Two people lift a 60 kg robot by a straight handrail along each side of its deck, which makes 240 rails a year. Take as datum the rail's front end, on its axis 37 mm above the deck. There it meets a 17.5 mm round bar that rises from the deck at 30°. A 12.7 mm post stands 204 mm further back, with its top 35 mm above the deck, and an antenna base begins at 274 mm. The hood's side rises 29 mm inboard of the rail, to 60 mm above the deck. Each rail carries about 300 N between those two supports, doubled when someone stumbles. Bar and post are aluminium, welded to the deck, and the rail is gripped with wet gloves.

A handrail should be round and should run on smoothly from the sloping bar, so I use the same 17.46 mm round, in 6061. It is sawn to 262 mm, which stops 12 mm short of the antenna's base.

The front end is mitred by 15°, half the 30° bend, so both bars meet in equal ovals and the weld runs evenly round the corner. The rear end is cut square. It stands free where gloves pass, and a sharp sawn edge would cut them, so I round it by 2 mm.

The post's top lies 2 mm below the rail's axis, inside the bar. A blind 12.8 mm hole from below, 6.7 mm deep, takes it. It locates the rail for welding, and nothing shows on top.

With 600 N midway between the supports the moment is 600 × 0.204 / 4 = 31 N m. A solid 17.46 mm bar has 523 mm³, so it sees 59 MPa. Powder coating follows welding.

A gloved hand wants about 50 mm between the rail and the deck, and with the axis at 37 mm only 28 mm would be free. So I ask the designer of the sloping bar and the post to make both 22 mm taller. At the same 30° the bar then starts 38 mm further forward on the deck, and the post's top stands at 57 mm. That puts the rail's axis 59 mm above the deck, with 59 − 8.7 = 50 mm free under the rail. The rail's own length, mitre and hole stay as they are. Its top then stands 8 mm above the hood's edge, and the 29 mm beside it take the fingertips.

The part in CadQuery (millimetres):

```python
"""Rail."""

import math
import cadquery as cq

DECK_Z = 238
RAIL_D = 17.462
RAIL_Z = 297  # leaves a gloved hand 50 above the deck
RAIL_X = (-110, 152)
RAIL_SLOPE = 30
POST_D, POST_X, POST_H = 12.7, 94, 57

RAIL_L = RAIL_X[1] - RAIL_X[0]
POST_IN = DECK_Z + POST_H - RAIL_Z + RAIL_D / 2  # how deep the post stands in the rail


def mitred_bar(length, start):
    """Round bar along x; a mitre moves its cut by tan(mitre) for each mm of z."""
    shift = RAIL_D * math.tan(math.radians(start))
    waste = (
        cq.Workplane("XZ")
        .polyline([(-2 * RAIL_D, -RAIL_D), (-shift, -RAIL_D), (shift, RAIL_D), (-2 * RAIL_D, RAIL_D)])
        .close()
        .extrude(RAIL_D, both=True)
    )
    return (
        cq.Workplane("YZ", origin=(-RAIL_D, 0, 0))
        .circle(RAIL_D / 2)
        .extrude(length + RAIL_D)
        .cut(waste)
    )


def drill(d, depth):
    """Blind hole up along z that ends in the drill's point."""
    tip = d / 2 / math.tan(math.radians(59))
    return (
        cq.Workplane("XZ")
        .polyline([(0, -1), (d / 2, -1), (d / 2, depth), (0, depth + tip)])
        .close()
        .revolve(360, (0, 0), (0, 1))
    )


result = (
    mitred_bar(RAIL_L, -RAIL_SLOPE / 2)
    .faces(">X").edges().fillet(2)  # the free end, where gloves pass
    .cut(drill(POST_D + 0.1, POST_IN).translate((POST_X - RAIL_X[0], 0, -RAIL_D / 2)))
)
```
